The ring filter of an air purifier slides out to the rear on a drawer. This part is the drawer's floor. Datum: centre of the machine, z from the deck that the drawer slides on; rear is +y.

- Filter: 2 kg, underside at z = 9, a rounded square of 166.5 mm half width with flat flanks at x = ±160. A keyed recess in its middle is 50.4 mm in half width at the mouth and 6 mm deep. Gate marks at (±60, 0) may stand proud by 0.5 mm.
- Two deck rails, 6 mm high, have their inner faces at x = ±161.2 and run from y = -63.5 to 40.
- A sprung latch, 20 mm wide, stands up 2.2 mm at y = -161 and must hold the front edge from inside.
- A rear frame is joined to it: inside half width 173.9 mm behind y = 70, and two stays standing at z = 9, x = ±160.4 to 162.1, from y = 44 to about 85, where they run into the frame's wall.
- Pull up to 60 N. Indoor use.
- 30,000 a year.

A shallow upside-down pan gives a flat seat for the filter and a skirt to slide on. It has no undercuts, so an open-and-shut mould makes it in ABS, the same as the frame that is welded to it.

The floor is 2.5 mm thick and the skirt 2.2 mm. Ribs in both directions carry the 2 kg between the skirts; they end 0.5 mm above the deck, so only the skirt slides. Flat flanks at x = ±160.8 run between the rails with 0.4 mm a side.

In front the skirt's inner face lies at y = -165, and the latch clicks up behind it. At the rear the pan widens to 173.9 mm to fill the frame, and two small ears reach out under the stays.

A key 5 mm high enters the filter's recess with 0.4 mm of play. It centres the filter and takes it along. Two dimples, 0.6 mm deep, keep the gate marks from lifting it.

The part in CadQuery (millimetres):

```python
"""Drawer tray. The filter stands on it, over a key that fits its bottom cap. Here z counts from the floor under the machine; the deck, the brief's datum, lies at z = 114."""

import math
import cadquery as cq

WALL, RIB = 2.5, 1.4
DRAFT, LONG_DRAFT = 1, 0.6
GATE_SINK = 0.6  # room for a gate's mark
SIDES = (1, -1)  # left, right
BODY = (120, 47)
TURRET = (35, 15)
HALF = 180
RIM = 461
PILLAR = 69
DECK = 114
FILTER_HALF = 166.5
FILTER_Z = (123, 292)
FILTER_KEY, CAP_GATE = 50, 60
STAY_X, STAY_Y = (160.4, 162.1), (44, 62)  # a stay behind each pillar ties the frame's edge to the tray: its faces, and its front edge at foot and head


def slope(degrees):
    return math.tan(math.radians(degrees))


def polar(length, degrees):
    return length * math.cos(math.radians(degrees)), length * math.sin(math.radians(degrees))


def skin(z):
    """Half width of the body at a height."""
    return HALF - (RIM - z) * slope(LONG_DRAFT)


def arcs(family):
    """The plan's arcs from +x round: centre, radius less the half width, first angle, sweep."""
    past, corner = family
    turn, found = math.degrees(math.atan2(corner, corner + past)), []
    for way in range(0, 360, 90):
        found.append((polar(-past, way), past, way - turn, 2 * turn))
        found.append((polar(corner * math.sqrt(2), way + 45), past - math.hypot(corner + past, corner), way + turn, 90 - 2 * turn))
    return found


def plan(half, z, family=BODY, flats=False):
    """The plan as a wire at a height. With flats, the corner arcs run on to straight flanks left and right."""
    outline = cq.Workplane("XY", origin=(0, 0, z))
    for k, ((x, y), more, start, sweep) in enumerate(arcs(family)):
        end = start + sweep
        if flats and k in (0, 4):
            way, reach = (1, -1)[k // 4], family[1] + half + arcs(family)[1][1]
            outline = outline.moveTo(way * reach, -way * family[1]).lineTo(way * reach, way * family[1])
            continue
        if flats and k % 2:
            start, end = ((45 * (k - 1), end), (start, 45 * (k + 1)))[k % 4 == 3]
        spokes = [polar(half + more, a) for a in (start, (start + end) / 2, end)]
        a, b, c = [(x + dx, y + dy) for dx, dy in spokes]
        outline = outline.moveTo(*a).threePointArc(b, c)
    return outline.close().val()


def tiers(rows, family=BODY, flats=False):
    """A solid through plans; a row is (half width, height)."""
    return cq.Workplane(obj=cq.Solid.makeLoft([plan(half, z, family, flats) for half, z in rows], True))


def prism(x0, x1, y0, y1, root, tip, draft=DRAFT):
    """A rectangle between its sides, raised from the height root to tip, growing smaller by the draft."""
    return (
        cq.Workplane("XY", origin=(0, 0, root))
        .moveTo((x0 + x1) / 2, (y0 + y1) / 2)
        .rect(x1 - x0, y1 - y0)
        .extrude(tip - root, taper=draft)
    )


def cone(x, y, root, tip, d, draft):
    """A cored pocket, d across at the tip."""
    foot = d / 2 + abs(tip - root) * slope(draft)
    return (
        cq.Workplane("XZ", origin=(x, y, 0))
        .polyline([(0, root), (foot, root), (d / 2, tip), (0, tip)])
        .close()
        .revolve(360, (0, 0, 0), (0, 1, 0))
    )


def ribs(plane, places, root, tip, t=RIB):
    """Straight ribs across the tray, t thick at the tip."""
    foot = t + 2 * abs(tip - root) * slope(LONG_DRAFT)
    section = cq.Workplane(plane).workplane(offset=-180)
    for p in places:
        section = section.polyline([(p - foot / 2, root), (p + foot / 2, root), (p + t / 2, tip), (p - t / 2, tip)]).close()
    return section.extrude(360)


def tray_body(less, low, high):
    def rows(half):
        return [(half - less, low), (half - less - (high - low) * slope(DRAFT), high)]

    rear = prism(-200, 200, PILLAR + 1 + less, 200, low, high)
    ears = prism(less - STAY_X[1] - 0.2, STAY_X[1] + 0.2 - less, STAY_Y[0] - 2 + less, PILLAR + 6, low, high)  # under the frame's stays
    return (
        tiers(rows(FILTER_HALF + 0.8), flats=True)
        .union(tiers(rows(skin(DECK) - WALL)).intersect(rear))
        .union(ears)
    )


top = FILTER_Z[0]
tray = (
    tray_body(0, DECK, top)
    .union(tiers([(FILTER_KEY, top), (FILTER_KEY - 2, top + 5)], TURRET))
    .cut(tray_body(2.2, DECK, top - WALL))
    .cut(tiers([(FILTER_KEY - 1.5, top - WALL), (FILTER_KEY - 3.5, top + 5 - WALL)], TURRET))
)
for s in SIDES:
    tray = tray.cut(cone(s * CAP_GATE, 0, top, top - GATE_SINK, 7, 20))  # room for the cap's gate mark

places = (-120, -65, 65, 120)
grid = ribs("XZ", places, top - 1, DECK + 0.5).union(ribs("YZ", places, top - 1, DECK + 0.5))
tray = tray.union(grid.intersect(tray_body(1, DECK, top)))

result = tray
```
